At the back of a delivery robot, this panel holds the charging fittings and insulates them from a steel door; the dock presses 20 N on each of two brass bars at 29.6 V and 7 A. Heights are from the floor, widths from the middle: the door has an opening 92 wide and 64 high round 165, with M3 threads at 52 to each side, 135 and 195 high; the bars, 60 x 10, lie at 142 and 160, with M3 threads in the middle and 20 to each side, and their leads end in terminals 11 mm long on the middle thread; a snap-in switch for a 28.5 x 22 cut-out sits at 183, with a 16 mm fitting 31 to each side. Other sensors begin 62 to each side, the door's face runs from 124 to 206 high, and 2,000 panels are needed a year.

Live brass sits directly on this panel, so it is flame-rated ABS, routed from 3 mm black sheet. A laser would char the edges and drive out hydrogen cyanide, and acid fumes too if the flame retardant is brominated. A 1 mm cutter finishes the corners of the switch's cut-out, and leaves them a radius of 0.5 mm. A flat part with only holes needs no mould.

It measures 120 x 76 mm. That covers the door's opening with 14 mm at each side, where the four screws go, and stays 2 mm clear of the sensors.

Each bar is held by two screws from behind. Between them a 26 x 7 mm slot lets the lead's terminal lie on the brass itself, so no plastic is squeezed in the current's path and the joint can't loosen as plastic creeps.

The dock's 40 N bends the panel between its screws with 20 × 32 = 640 N mm. Across the middle, the switch and the slots leave about 40 mm of height, so the stress is about 11 MPa, even without the bars' help.

The model, in CadQuery:

```python
"""Dock panel."""

import cadquery as cq

WALL = 3  # the sheet's thickness
SIDES = (1, -1)  # left, right
FITTING_HOLE = 16.4
DOCK = (120, 76)
DOCK_Z = 165
DOCK_Y = 262
DOCK_SCREWS = [(sx * 52, DOCK_Z + sz * 30) for sx in SIDES for sz in SIDES]
CONTACT_Z = (142, 160)
CONTACT_PITCH = 20
LUG_L = 11
DOCK_ROW_Z = 183
DOCK_SOCKET_X = 31
ROCKER_HOLE = (28.5, 22)


def front_plane(y):
    """Sketches in x and z that are extruded toward the front."""
    return cq.Workplane("XZ", origin=(0, y, 0))


CLEAR = {2.5: 2.9, 3: 3.4, 4: 4.5, 5: 5.5, 6: 6.6, 10: 11}  # clearance holes


def mirrored(points):
    return [(s * x, y) for s in SIDES for x, y in points]


CONTACT_SCREWS = [(s * CONTACT_PITCH, z) for z in CONTACT_Z for s in SIDES]


def holes(plane, groups, depth=20):
    """Drills, square to a plane and reaching both ways, for groups of (diameter, points)."""
    drills = plane
    for d, points in groups:
        drills = drills.pushPoints(points).circle(d / 2)
    return drills.extrude(depth / 2, both=True)


part = (
    front_plane(DOCK_Y + WALL)
    .center(0, DOCK_Z)
    .rect(*DOCK)
    .extrude(WALL)
    .edges("|Y")
    .fillet(6)
)
rocker = front_plane(DOCK_Y + WALL).center(0, DOCK_ROW_Z).rect(*ROCKER_HOLE).extrude(WALL)
part = part.cut(rocker)
for z in CONTACT_Z:  # the leads are screwed straight onto the brass
    slot = (
        front_plane(DOCK_Y + WALL)
        .center(0, z)
        .rect(2 * LUG_L + 4, 7)
        .extrude(WALL)
        .edges("|Y")
        .fillet(2)
    )
    part = part.cut(slot)
part = part.cut(
    holes(
        front_plane(DOCK_Y),
        [
            (CLEAR[3], DOCK_SCREWS + CONTACT_SCREWS),
            (FITTING_HOLE, mirrored([(DOCK_SOCKET_X, DOCK_ROW_Z)])),
        ],
    )
)

result = part
```
